Close the underside of a granule spreader's plastic case, and carry the disc's motor below it. Origin: the disc's axis; x forward, y left.

The case's outline is a circle of 104 mm radius with a bay running back to x = -209, between y = -36 and 90. The bay's rear corners have a radius of 18 mm, and those where it meets the circle 12 mm. Draft brings the rim in by 0.55 mm all round. The case's 4.2 mm screws stand at 98.5 mm radius, at 90, 30, -30, -90 and -145°, and at (-112, -30.5), (-200, -27), (-200, 81) and (-75, 84.5). Foam lies between.

Two chutes must stay open, at ±90°: 48 to 76 mm radius, 44° wide with 4 mm corners, and 0.55 mm larger all round at the rim. The motor has a 40 mm spigot and four M4 threads at 29 mm radius, at 45° and every 90° on.

Motor and disc weigh about 0.8 kg and turn with up to 2.8 N m. The motor's heat must get away. Fertiliser and water splash from below. 200 a year.

The motor needs a stiff seat and a path for its heat, and a plastic floor would give neither. A flat 5052 sheet, 2 mm thick, does both: it bolts to the motor's face and spreads the heat over its whole area, in the open air. Anodising protects it from the fertiliser.

Everything is in one plane, so the laser cuts it complete, with no bends. The outline follows the case's rim, so that the foam is squeezed all the way round.

A 40.2 mm hole centres the motor's spigot. The screw holes are 4.5 mm, for the four motor screws and the nine into the case. The chute openings are 0.6 mm larger all round than the chutes' nominal shape. That is just more than the chutes' own splay, so no edge stands in the flow of granules while the sheet is centred. The screws' play of 0.15 mm can bring out an edge of 0.1 mm, which is too low to hold a granule back.

The model, in OpenSCAD:

```openscad
// Case floor. Carries the disc's motor, and spreads its heat. z is the height above the ground.

$fn = 96;
eps = 0.01;

sides = [1, -1];  // left, right
clear_m4 = 4.5;

case_r = 104;
drive_bay = [[-209, -36], [0, 90]];
drive_bay_corner = 18;
case_fillet = 12;
floor_z = [79, 81];
window_r = [48, 76];
window_angle = 44;
window_corner = 4;
disc_spigot_d = 40;

function polar(radius, angle) = radius * [cos(angle), sin(angle)];

floor_screws_spreader = [
    for (a = [90, 30, -30, -90, -145]) polar(98.5, a),
    [-112, -30.5], [-200, -27], [-200, 81], [-75, 84.5]
];
disc_motor_screws = [for (k = [0:3]) polar(29, 45 + 90 * k)];

module sector(radii, middle, angle, corner, grow = 0) {
    steps = 32;
    offset(r = corner + grow)
        offset(delta = -corner)
            polygon([
                for (i = [0:steps]) polar(radii[0], middle - angle / 2 + angle * i / steps),
                for (i = [steps:-1:0]) polar(radii[1], middle - angle / 2 + angle * i / steps)
            ]);
}

module drive_bay_plan() {
    low = drive_bay[0];
    high = drive_bay[1];
    hull() {
        for (y = [low.y + drive_bay_corner, high.y - drive_bay_corner])
            translate([low.x + drive_bay_corner, y])
                circle(drive_bay_corner);
        translate([high.x - 1, low.y])
            square([1, high.y - low.y]);
    }
}

module case_plan() {
    // Round the inner corners where the drive bay meets the round case
    offset(r = -case_fillet)
        offset(delta = case_fillet)
            union() {
                circle(case_r, $fn = 360);
                drive_bay_plan();
            }
}

module windows(turn = 0, grow = 0) {
    for (s = sides)
        sector(window_r, turn + s * 90, window_angle, window_corner, grow);
}

translate([0, 0, floor_z[0]])
    difference() {
        linear_extrude(floor_z[1] - floor_z[0])
            case_plan();
        translate([0, 0, -eps])
            linear_extrude(floor_z[1] - floor_z[0] + 2 * eps) {
                windows(grow = 0.6);
                circle(disc_spigot_d / 2 + 0.1);
                for (p = concat(floor_screws_spreader, disc_motor_screws))
                    translate(p)
                        circle(d = clear_m4);
            }
    }
```
